The neck drive of a decoy hangs in one frame, which drops into a 72 mm opening with a notch 22 mm wide that reaches 39.5 mm forward of the neck axis. With heights from the deck, it rests at 1.4 mm on four grommets for 2.9 mm screws, evenly spaced on an 86 mm circle with the front two 45 degrees either side of the notch, over a 2 mm foam gasket, and holds two 12 x 24 x 6 mm bearings with lower faces at 1.4 and 21.4 mm, a servo whose ear pads seat at -16.4 mm (screws 34.85 mm ahead and 14.65 mm behind the axis, 5 mm to either side) and a board at -12 mm (screws 23.5 mm ahead and behind, 16.5 mm to one side). A turning cup, 55 mm across from 29 mm up, has a 4 mm wide lug at 26 to 32 mm radius, 29 to 42 mm high, to be stopped 75 degrees either side of the rear against 0.83 N m; a neck skirt of 49 mm inner radius turns outside, rain runs in under it, wind pushes the head with 4 N at 140 mm, and 3,000 are built a year.

One injection moulding places bearings, servo, board and stop from the same tool, so nothing is aligned in assembly. ABS shrinks little, which suits the bearing seats.

The wind loads the bearings with 4 x 116 / 20 = 23 N below and 27 N above. They sit in a central tower. Each seat is 24.5 mm wide with nine crush ribs at 23.8 mm, which centre the ring in spite of moulding scatter.

The flange is 96 mm across and squeezes the gasket from 2 to 1.4 mm. A 5 mm upstand on its rim stands inside the neck's skirt and keeps out running water.

A curved guard at 30 mm radius rises to 42 mm, and its two ends stop the lug. At 0.83 N m the force there is 28 N, which three webs help carry back to the tower. Below the flange, four posts take the servo and two the board. The lower bearing passes between them. The front posts need the notch, so the frame goes in only one way.

The part in build123d (millimetres):

```python
"""Carrier."""

import math
from itertools import product as every
from build123d import *

STOP = 75
DRAFT, BORE_DRAFT = 1, 0.55
OPENING_D = 72
SCREW_CIRCLE_R, SCREW_ANGLE = 43, 45
SCREW_PILOT = 2.2
SCREW_CLEAR = 3.2
FLANGE_Z = 1.4
FLANGE_R, FLANGE_T, UPSTAND, RIB = 48, 2.5, 5, 1.8
FLANGE_TOP = FLANGE_Z + FLANGE_T
SPIGOT_DOWN = 4
BEARING_OD = 24
BEARING_W = 6
BEARING_SPAN = 20
SEAT_GRIP = 0.2
SEAT_PLAY = 0.5
SEAT_RIBS = 9
TOWER_R = 14.4
TOWER_BORE_R = 10.7
TOWER_TOP = FLANGE_Z + BEARING_SPAN + BEARING_W
GUARD_R, GUARD_TOP, WEB_TOP, LUG_ANGLE = 30, 42, 24, 5.6
SPLINE_H = 3.8
SPLINE_TOP = -4.5
SERVO_L = 40.4
SERVO_UP = 10
SERVO_AXIS = 10.1
EARS_T = 2.5
EAR_PITCH = (49.5, 10)
PAD_T = 1
COLLAR_H = 1.6
SERVO_MID = SERVO_AXIS - SERVO_L / 2
SERVO_Z = SPLINE_TOP - SPLINE_H - COLLAR_H - SERVO_UP
EAR_HOLES = [(SERVO_MID + a * EAR_PITCH[0] / 2, b * EAR_PITCH[1] / 2) for a, b in every((-1, 1), repeat=2)]
POST_D = 6
BOARD_Z = -12
BOARD_HOLES = [(-23.5, 16.5), (23.5, 16.5)]
BASE = (Align.CENTER, Align.CENTER, Align.MIN)
TOP = (Align.CENTER, Align.CENTER, Align.MAX)
FLANGE_HOLES = PolarLocations(SCREW_CIRCLE_R, 4, SCREW_ANGLE).locations


def lean(height, angle=DRAFT):
    """How far a drafted wall leans over that height."""
    return height * math.tan(math.radians(angle))


def outline(*points):
    """A half section through (radius, height) points, to be revolved."""
    with BuildSketch(Plane.XZ) as section:
        Polygon(*points, align=None)
    return section.sketch


seat, upper = (BEARING_OD + SEAT_PLAY) / 2, FLANGE_Z + BEARING_SPAN
lower, spigot = FLANGE_Z + BEARING_W, OPENING_D / 2 - 0.2
grip, mouth = (BEARING_OD - SEAT_GRIP) / 2, seat + lean(BEARING_W, BORE_DRAFT)
ribs = [outline((grip, z), (grip, z + way * (BEARING_W - 1.5)), (seat + 0.4, z + way * (BEARING_W - 0.6)), (seat + 0.4, z)) for z, way in ((lower, -1), (upper, 1))]
with BuildPart() as carrier:
    revolve(outline(
        (mouth, FLANGE_Z), (spigot - RIB, FLANGE_Z), (spigot - RIB + lean(SPIGOT_DOWN + FLANGE_Z), -SPIGOT_DOWN), (spigot - 0.7, -SPIGOT_DOWN),
        (spigot - lean(SPIGOT_DOWN), 1 - SPIGOT_DOWN), (spigot, FLANGE_Z), (FLANGE_R, FLANGE_Z),
        (FLANGE_R - lean(FLANGE_T + UPSTAND), FLANGE_TOP + UPSTAND), (FLANGE_R - 1.6 + lean(UPSTAND), FLANGE_TOP + UPSTAND), (FLANGE_R - 1.6, FLANGE_TOP),
        (TOWER_R + 1, FLANGE_TOP), (TOWER_R + lean(TOWER_TOP - FLANGE_TOP, BORE_DRAFT), FLANGE_TOP + 1), (TOWER_R, TOWER_TOP),
        (seat + 0.5, TOWER_TOP), (mouth, TOWER_TOP - 0.5), (seat, upper), (TOWER_BORE_R + lean(upper - lower), upper), (TOWER_BORE_R, lower),
        (seat, lower)), axis=Axis.Z)
    for turn, rib in every(range(SEAT_RIBS), ribs):  # undrafted crush ribs, which centre the bearings
        revolve(rib.rotate(Axis.Z, 360 * turn / SEAT_RIBS - 3), Axis.Z, 6)
    with BuildSketch(Plane.XY.offset(FLANGE_TOP)):  # guard, whose ends stop the cup's lug
        with BuildLine(mode=Mode.PRIVATE):
            arc = CenterArc((0, 0), GUARD_R, STOP + LUG_ANGLE, 360 - 2 * (STOP + LUG_ANGLE))
        SlotArc(arc, FLANGE_T)
    extrude(amount=GUARD_TOP - FLANGE_TOP, dir=(0, 0, 1), taper=BORE_DRAFT)
    with BuildSketch(Plane.XY.offset(FLANGE_TOP)):  # webs from tower to guard
        with PolarLocations((TOWER_R + GUARD_R) / 2 - 0.3, 3, 100, 160, endpoint=True):
            Rectangle(GUARD_R - TOWER_R + 0.6, RIB)
    extrude(amount=WEB_TOP - FLANGE_TOP, taper=BORE_DRAFT)
    for places, foot in ((EAR_HOLES, SERVO_Z + EARS_T + PAD_T), (BOARD_HOLES, BOARD_Z)):  # posts
        taper = lean(FLANGE_Z - foot, BORE_DRAFT)
        with Locations((0, 0, foot)), Locations(*places):
            Cone(POST_D / 2, POST_D / 2 + taper, FLANGE_Z - foot, align=BASE)
            Cone((SCREW_PILOT + taper) / 2, (SCREW_PILOT - taper) / 2, FLANGE_Z - foot, align=BASE, mode=Mode.SUBTRACT)
    with Locations((0, 0, FLANGE_Z)):  # the lower bearing passes between the posts
        Cone(mouth + lean(FLANGE_Z - SERVO_Z, BORE_DRAFT), mouth, FLANGE_Z - SERVO_Z, align=TOP, mode=Mode.SUBTRACT)
    with Locations(*FLANGE_HOLES):
        Cylinder(SCREW_CLEAR / 2, FLANGE_TOP, align=BASE, mode=Mode.SUBTRACT)

result = carrier.part
```
